Four air lines leave a robot's forearm through its top, and this part joins the tubes inside to those outside. It lies on a machined pad about 80 by 66 mm, the datum, with a window 70 mm across the arm and 24 along it in the middle. Each line has a straight push-in fitting below, 11.5 mm over its corners, and an elbow fitting above, 10 mm wide; both have M5 studs 4 mm long. Pressure is 6 bar, oil mist must not get in, and ten of these are made every year.

Each line needs a fitting on both faces, so the simplest joint is one M5 thread right through the plate, with a stud screwed in from either side. Two studs of 4 mm make 8 mm, and a 10 mm plate keeps them 2 mm apart. No loose sleeve or second thread is needed.

The four threads stand in a row at 18 mm pitch. The outer ones are 27 mm from the middle, and with half a fitting's width they reach 33 mm, inside the window's 35. Above, neighbouring elbows have 8 mm between them for fingers and tube.

The plate is 76 by 64 mm, milled from 6061 and painted. Four M4 screws at its corners, at 64 by 54 mm, hold it down well outside the window, and liquid sealant closes the joint. At 6 bar a 4 mm tube pushes with only 0.6 × 12.6 = 8 N.

The model, in CadQuery:

```python
"""Fitting plate, drawn where it sits on the forearm: x runs across the arm, y along it and z up. The pad's face is z = 69, and the middle of its window is at x = 0, y = 170."""

import cadquery as cq

CLEARANCE = {3: 3.4, 4: 4.5, 5: 5.5, 6: 6.6, 8: 9, 10: 11, 12: 13.5, 14: 15.5, 16: 18}
AIR_PORTS = 4
AIR_Y, AIR_PLATE, AIR_PLATE_T, AIR_PAD_Z, AIR_PITCH = 170, (76, 64), 10, 69, 18

AIR_TOP = AIR_PAD_Z + AIR_PLATE_T

plate = (
    cq.Workplane("XY", origin=(0, AIR_Y, AIR_PAD_Z))
    .rect(*AIR_PLATE)
    .extrude(AIR_PLATE_T)
    .edges("|Z")
    .fillet(3)
)

# M4 clearance holes
plate = (
    plate.workplane(origin=(0, AIR_Y, AIR_TOP))
    .rarray(AIR_PLATE[0] - 12, AIR_PLATE[1] - 10, 2, 2)
    .hole(CLEARANCE[4])
) if False else (
    plate.copyWorkplane(cq.Workplane("XY", origin=(0, AIR_Y, AIR_TOP)))
    .rarray(AIR_PLATE[0] - 12, AIR_PLATE[1] - 10, 2, 2)
    .hole(CLEARANCE[4])
)

# M5 threads, at their full diameter
plate = (
    plate.copyWorkplane(cq.Workplane("XY", origin=(0, AIR_Y, AIR_TOP)))
    .rarray(AIR_PITCH, 1, AIR_PORTS, 1)
    .hole(5)
)

result = plate
```
